The controls of a feeding station are wired on the bench and then put into the cabinet as one unit. This is the plate they are mounted on. Origin: its centre, X across, Y up.

In the cabinet it stands upright on four M4 standoffs at X ±108, Y ±247. They are 10 mm long, 2 mm of it pressed into the wall behind, so the plate's back is 8 mm from that wall. It goes in through an opening 278 mm wide and 564 mm high.

It carries:
- a computer of 2.1 kg, with feet at X ±101, Y 100 and 200
- two 200 mm equipment rails at Y −20 and −165, with holes at X ±90, holding about 1.4 kg together
- an earth stud, M5, at X −95, Y −235

Everything must be fixed from the front, because nobody can reach behind the plate once it is in. The plate itself must be earthed. Dry air, out of sight. Quantity: 200 a year.

The plate is 240 x 520 mm, so it passes the opening with room for fingers and still reaches the standoffs, whose holes are centred 12 to 13 mm from the edges.

With about 3.5 kg on it, 2 mm sheet is enough. It is galvanised steel, laser cut and left flat. The zinc protects it in dry air and conducts, so the earth stud makes contact without any masking or scraping, and no coat is paid for.

All equipment screws go into M4 clinch nuts pressed in from behind, eight in all: four for the computer and two for each rail. Their 5.4 mm holes are cut with the outline. The nuts stand 2 mm out at the back, well within the 8 mm behind the plate.

The four standoff holes are plain 4.5 mm. The corners are rounded to 4 mm for the fitter's hands.

CAD program (build123d, mm):

```python
"""Backplate."""

from build123d import *

def both(size):
    return (-size, size)


def grid(across, along):
    return [(a, b) for a in across for b in along]


def about(centre, points):
    return [(centre[0] + a, centre[1] + b) for a, b in points]


CLEARANCE = {3: 3.4, 4: 4.5, 5: 5.5, 6: 6.6, 8: 9}
CLINCH = {3: (4.2, 6.3, 1.5), 4: (5.4, 7.9, 2), 5: (6.4, 8.7, 2), 6: (8.7, 11, 4)}  # hole, body, height
SHEET = 2  # thickness of the plate
BACKPLATE_SIZE = (240, 520)
BACKPLATE_SCREWS = grid(both(108), both(247))
COMPUTER_Y = 150
COMPUTER_SCREWS = grid(both(101), both(50))
RAILS = (-20, -165)
DIN_SCREWS = both(90)
EARTH_STUD = (-95, -235)
X = Vector(1, 0, 0)
Z = Vector(0, 0, 1)
HANGING = (Align.CENTER, Align.CENTER, Align.MAX)


def on_z(z, points, way=1):
    return [Location(Plane((x, y, z), X, Z * way)) for x, y in points]


def holes(places, d, depth):
    with Locations(*places):
        Cylinder(d / 2, depth, align=HANGING, mode=Mode.SUBTRACT)


def cleared(places, m, depth):
    holes(places, CLEARANCE[m], depth)


def clinched(places, m, depth=SHEET):
    holes(places, CLINCH[m][0], depth)


with BuildPart() as plate:
    with BuildSketch():
        RectangleRounded(*BACKPLATE_SIZE, 4)
    extrude(amount=-SHEET)
    cleared(on_z(0, BACKPLATE_SCREWS), 4, SHEET)
    clinched(on_z(0, about((0, COMPUTER_Y), COMPUTER_SCREWS) + grid(DIN_SCREWS, RAILS)), 4)
    holes(on_z(0, [EARTH_STUD]), 5, SHEET)

result = plate.part
```
